Needed: 50,000 a year of a seal for the spot where a servo motor's signal lead enters its plastic cover. One piece must close both the joint under the lead's outlet and the gap round the lead.

Datum: the cover's flat seat, z=0, lead along +z through the origin, mm.
- Outlet foot: 10 along x, 23 along y, corners R2, held at z=0.9 by two Ø4 stops at (0, ±8.8).
- Opening in the cover beneath: 5.4 along x, 10 along y.
- Round the lead the outlet has a conical seat, Ø7.8 at z=0.9 and Ø7.4 at z=2.9, where a metal ferrule closes it.
- Lead: Ø5, smooth jacket.
- Water jets from any side, oil mist, warm motor.

Two leaks, one piece: a flat gasket with a cone standing on it. As the outlet is screwed down, the plate seals the joint and the seat wedges the cone onto the lead. Nitrile rubber suits the oil, and the shape is pressed in a simple mould that parts at the flat side.

The plate is 1.2 thick in a gap of 0.9, a squeeze of a quarter. It has the outlet's outline, which leaves 2.3 of rubber on each long side of the cover's opening. Two 4.2 holes clear the stops, so these meet the cover and set the squeeze.

The cone is Ø8.1 at its foot, 0.3 over its seat, and the bore is 4.7, 0.3 under the lead. Its wall of 1.7 is pressed into 1.4, about 18 %, and slightly more at the top. It is 1.85 high, which leaves 0.15 below the ferrule before the wall is pressed. Rubber keeps its volume, and the cone has about 59 mm³ for the 51 mm³ between seat and lead. So it fills that gap and bears on the ferrule, which stops the rubber from creeping up the lead; the rest bulges down into the cover's opening, where there is room.

CAD program (CadQuery, mm):

```python
"""Encoder seal. A gasket with a cone that the outlet wedges onto the lead"""

import cadquery as cq

GASKET, GASKET_GAP = 1.2, 0.9  # free, and squeezed down to the stops
STOP_PLAY = 0.2
ENCODER_D = 5
CONE_GRIP = 0.3
BLOCK_L = 10
BLOCK_W = 23
BLOCK_R = 2
BLOCK_SPAN = 17.6
CONE_D = 7.8
CONE_H = 2
CONE_TAPER = 0.1
BLOCK_STOP_D = 4
BLOCK_HOLES = [(0, side * BLOCK_SPAN / 2) for side in (-1, 1)]

foot, height = (CONE_D + CONE_GRIP) / 2, CONE_H + (GASKET_GAP - GASKET) / 2
cone = cq.Solid.makeCone(
    foot, foot - CONE_TAPER * height, height, pnt=cq.Vector(0, 0, GASKET)
)
seal = (
    cq.Workplane("XY")
    .rect(BLOCK_L, BLOCK_W)
    .extrude(GASKET)
    .edges("|Z")
    .fillet(BLOCK_R)
    .faces(">Z")
    .workplane(origin=(0, 0, GASKET))
    .pushPoints(BLOCK_HOLES)
    .hole(BLOCK_STOP_D + STOP_PLAY)
    .union(cq.Workplane(obj=cone))
    .faces(">Z")
    .workplane(origin=(0, 0, GASKET + height))
    .hole(ENCODER_D - CONE_GRIP)
)

result = seal
```
